Each of a quadcopter's two receiver aerials is a limp 1.1 mm lead that has to be held up and protected. The lead rises through the floor of a soft socket, 2.9 mm across and 5 mm deep, and runs on for 91 mm; its last 31 mm are the aerial itself. From the socket's floor as datum, the propeller nuts reach 32 mm high. The nearest propeller turns about an axis 109 mm to the side and 13.5 mm forward, with a radius of 73.5 mm. The two aerials should point in different directions, away from the battery in front of them. When the craft lands upside down they are pressed flat, and they should spring back. Production is 4,000 pieces a year.

A stiff tube could snap or tear out of its socket in an upside-down landing. Low-density polyethylene bends and returns, and it does not screen the aerial. How well it recovers is still to be tested.

The tube is 3 mm outside with a 0.6 mm wall. That gives 0.1 mm of grip in the socket and a 1.8 mm bore for the lead. It is cut to length and bent warm, which needs only a simple former.

A straight foot of 6 mm fills the socket. A bend of 12 mm radius then leans the tube by 33 degrees, and 80 mm of straight tube follows. The length along the centre is 93 mm, so the lead ends 2 mm inside the tip. The aerial proper starts about 52 mm up, 20 mm above the propeller nuts. One shape serves both sides: each tube is turned in its socket to lean back and outward.

The model, in CadQuery:

```python
"""Aerial tube. Rises along z, then leans toward +y. It is soft enough to spring back from a landing upside down."""

import math

import cadquery as cq

AERIAL_D = 3
AERIAL_WALL = 0.6
AERIAL_FOOT = 6
AERIAL_R = 12
AERIAL_LEAN = 33
AERIAL_TOP = 80

lean = math.radians(AERIAL_LEAN)
knee = (AERIAL_R * (1 - math.cos(lean)), AERIAL_FOOT + AERIAL_R * math.sin(lean))

path = (
    cq.Workplane("YZ")
    .moveTo(0, 0)
    .lineTo(0, AERIAL_FOOT)
    .threePointArc(
        (
            AERIAL_R * (1 - math.cos(lean / 2)),
            AERIAL_FOOT + AERIAL_R * math.sin(lean / 2),
        ),
        knee,
    )
    .lineTo(
        knee[0] + AERIAL_TOP * math.sin(lean),
        knee[1] + AERIAL_TOP * math.cos(lean),
    )
)

tube = (
    cq.Workplane("XY")
    .circle(AERIAL_D / 2)
    .circle(AERIAL_D / 2 - AERIAL_WALL)
    .sweep(path)
)

result = tube
```
